This part joins a robot's turning head to its body. Sizes in mm from the neck's axis and the bearing's thrust face (z 0); rear is +y.

- Bearing: bore 20.2 with a 0.8 chamfer at its upper mouth, z 0 to -9.1; thrust face to radius 13.6.
- Drive gear: bore 17.2, seated at -9.4. It drives through two 45 degree notches, 0.8 deep, on the y axis, and must slip when the head is forced.
- Below it a spring and a retainer at -16.4, with 2 mm screws at (±5.4, 0).
- Head cable of 1 mm cores through the middle.
- Diffuser ring: rests at +5.2, radius 44.9 to 46.8; keyed at the rear.
- Lamp board at +8.8: three screws on radius 33.5, at 90, 216 and 324 degrees.
- Helmet: screws along y at x ±42, z +16.8, through a 3.2 gap.
- Fixed stops, radius 23 to 26, z -1.2 to +2.8, start 65 degrees from the rear; turn 50 each way.
- Fixed lint lip, radius 18.5 to 19.8, z -1.2 to +2.7.
- 50 N down, or sideways at z +37; the disc may bend until the diffuser ring rests on the body's rim, 0.6 below it. Lint about. 30,000 a year.

Bearing, drive, lamps and helmet all locate on one axis, so I mould disc and neck in one piece of PC-ABS, drawn along the axis.

The neck is a 20 mm tube with walls of about 1.7 mm. If it alone took the side push, 50 × 37 = 1,850 N mm over a section modulus of 413 mm³ is 4.5 MPa, which is low for this plastic. It steps to 17 mm for the gear, and two V-teeth under the step form the slipping detents. Two bosses inside the tube take the retainer's screws and leave 6.8 mm between them for the cable.

The disc is 1.8 mm thick and 92.6 mm across, with a notch for the diffuser's key. A lug underneath meets the stops, and a ring-shaped lip makes a longer way in for lint. Upright lugs at x ±42 fit the helmet's gap; their cross holes are the only features that need slides. A slotted blade on top grips the cable.

The model, in FreeCAD:

```python
"""Neck plate. Here z is measured from the desk: the bearing's thrust face, the brief's z 0, lies at z 93.2."""

import math
import FreeCAD as App
import Part
from FreeCAD import Vector

wall = 2.0
thin = 1.6
draft = 1.0
boss_d = 4.6
pilot_d = 1.68
clear_d = 2.3
lead_in = 0.3
pilot_depth = 7.5
corner_r, root_r = thin / 2, wall / 4  # inside corners between walls; roots of ribs and lips
ring_low = 96.6
lug_x = 42
lug_z = 110
lug_t = 3.2
plate_r = 46.3
plate_top = 98.4
neck_d, neck_end_d, neck_end = 20, 17, 76.8
deck_top = 92
bush_flange = 1.2
shoulder_z = 83.8
detent_h = 0.8
retainer_screws = [(-5.4, 0), (5.4, 0)]
stop_half = 15
stop_r = (23, 26.2)
stop_h = 4
fork_size = (6, 1.6)
fork_slot = (0.9, 5)
plate_fork = (0, 21, 106)
ring_board_z = 102
ring_screws = [(33.5 * math.cos(math.radians(a)), 33.5 * math.sin(math.radians(a))) for a in (90, 216, 324)]
key_w = 3
Y, Z = Vector(0, 1, 0), Vector(0, 0, 1)
slope = lambda angle=draft: math.tan(math.radians(angle))


def peg(at, way, d, length, taper=draft):
    """A round post or core pin, d across at its start, that grows by its draft along the way."""
    return Part.makeCone(d / 2, d / 2 + length * slope(taper), length, Vector(*at), way)


def pilot(at, way, depth, d=pilot_d, taper=-0.6):
    """A cored hole with a lead-in at its mouth."""
    return peg(at, way, d, depth, taper).fuse(peg(at, way, d + 2 * lead_in, lead_in, -45))


def outline(corners):
    """A closed wire through (point, radius) corners."""
    bends = []
    for i, (point, radius) in enumerate(corners):
        a = (corners[i - 1][0] - point).normalize()
        b = (corners[(i + 1) % len(corners)][0] - point).normalize()
        half = a.getAngle(b) / 2
        reach = radius / math.tan(half)
        middle = point + (a + b).normalize() * (radius / math.sin(half) - radius)
        bends.append((point + a * reach, middle, point + b * reach, radius))
    edges = []
    for (start, middle, end, radius), following in zip(bends, bends[1:] + bends[:1]):
        if radius:
            edges.append(Part.Arc(start, middle, end).toShape())
        edges.append(Part.LineSegment(end, following[0]).toShape())
    return Part.Wire(edges)


def block(at, way, size, length, taper=draft, corner=0):
    """A rib, pocket or pad of that size, that grows by its draft along the way, up or down."""
    sections = []
    for rise, more in ((0, 0), (length, length * slope(taper))):
        middle = Vector(*at) + way * rise
        x, y = size[0] / 2 + more, size[1] / 2 + more
        radius = corner + more if corner else 0
        sections.append(outline([(middle + Vector(i * x, j * y, 0), radius) for i, j in ((-1, -1), (1, -1), (1, 1), (-1, 1))]))
    return Part.makeLoft(sections, True, True)


def turned(points):
    """A profile of (r, z) corners turned about Z; a third number rounds its corner."""
    corners = [(Vector(point[0], 0, point[1]), point[2] if len(point) == 3 else 0) for point in points]
    return Part.Face(outline(corners)).revolve(Vector(0, 0, 0), Z, 360)


def detents():
    """Two V-teeth under the neck's shoulder."""
    teeth = []
    for side in (-1, 1):
        y = side * (neck_end_d / 2 - 0.5)
        profile = [(-0.3 - detent_h, shoulder_z), (-0.3, shoulder_z - detent_h), (0.3, shoulder_z - detent_h), (0.3 + detent_h, shoulder_z)]
        wire = Part.makePolygon([Vector(x, y, z) for x, z in profile + profile[:1]])
        teeth.append(Part.Face(wire).extrude(Y * (side * 1.6)))
    return teeth


def stop_lug(middle, z):
    """A curved lug that hangs from level z, centred on that angle."""
    sections = []
    for drop in (0, stop_h):
        inset = drop * slope()
        inner, outer = stop_r[0] + inset, stop_r[1] - inset

        def corner(radius, side):
            angle = math.radians(middle) + side * (math.radians(stop_half) - math.asin(inset / radius))
            return Vector(radius * math.cos(angle), radius * math.sin(angle), z - drop)

        sections.append(Part.Wire([
            Part.Arc(corner(inner, -1), corner(inner, 0), corner(inner, 1)).toShape(),
            Part.LineSegment(corner(inner, 1), corner(outer, 1)).toShape(),
            Part.Arc(corner(outer, 1), corner(outer, 0), corner(outer, -1)).toShape(),
            Part.LineSegment(corner(outer, -1), corner(inner, -1)).toShape(),
        ]))
    return Part.makeLoft(sections, True, True)


def cable_fork(tip, length):
    """A blade that goes down from its slotted tip."""
    return block(tip, -Z, fork_size, length).cut(block(tip, -Z, (fork_slot[0] + 0.1, 3), fork_slot[1], -draft))


r, end, seat = neck_d / 2, neck_end_d / 2, deck_top + bush_flange
part = turned([
    (plate_r, ring_low), (plate_r, plate_top), (16.5, plate_top), (13.2, seat + 1.8, corner_r), (r - 1.2, seat + 1.8), (r - 1.7, seat + 1.3), (r - 1.85, shoulder_z + 2.2), (end - 1.6, shoulder_z + 0.8), (end - 1.75, neck_end),
    (end - lead_in - 0.06, neck_end), (end - 0.06, neck_end + lead_in), (end, shoulder_z), (r - lead_in - 0.08, shoulder_z), (r - 0.08, shoulder_z + lead_in), (r, seat, corner_r), (14, seat), (17.3, ring_low, corner_r),
    (20.5, ring_low, root_r), (20.6, deck_top + 0.7), (21.7, deck_top + 0.7), (21.8, ring_low, root_r),
])  # disc, hollow neck and lint lip
added = detents()
added += [stop_lug(90, ring_low), cable_fork(plate_fork, plate_fork[2] - plate_top)]
for x, y in retainer_screws:
    added.append(block((math.copysign(abs(x) + 0.3, x), y, neck_end), Z, (4.6, 4), pilot_depth + 1.2, -draft, 1.9))
for x, y in ring_screws:
    added.append(peg((x, y, ring_board_z), -Z, boss_d, ring_board_z - plate_top))
for side in (-1, 1):  # lugs that the helmet's lower screws pass through
    lug = block((side * (lug_x - 0.3), 0, lug_z + 2.8), -Z, (6, lug_t - 0.1), lug_z + 2.8 - plate_top, 0.5)
    added.append(lug.cut(Part.makeCylinder(clear_d / 2, 4, Vector(side * lug_x, -2, lug_z), Y)))
part = part.multiFuse(added).removeSplitter()

# roots of all that stands on the disc's two faces; the disc's own circles are centred on Z
roots = []
for edge in part.Edges:
    centre = edge.CenterOfMass
    on_disc = min(abs(centre.z - ring_low), abs(centre.z - plate_top)) < 0.01
    if on_disc and math.hypot(centre.x, centre.y) > 1 and abs(centre.x) < lug_x:
        roots.append(edge)
part = part.makeFillet(root_r, roots)  # the diffuser ring bears on the lugs' outer faces

for x, y in retainer_screws:
    part = part.cut(pilot((x, y, neck_end), Z, pilot_depth))
for x, y in ring_screws:
    part = part.cut(pilot((x, y, ring_board_z), -Z, 6))
part = part.cut(Part.makeBox(key_w, 2.3, 2, Vector(-key_w / 2, plate_r - 2.3 / 2, ring_low)))

result = part
Part.show(result)
```
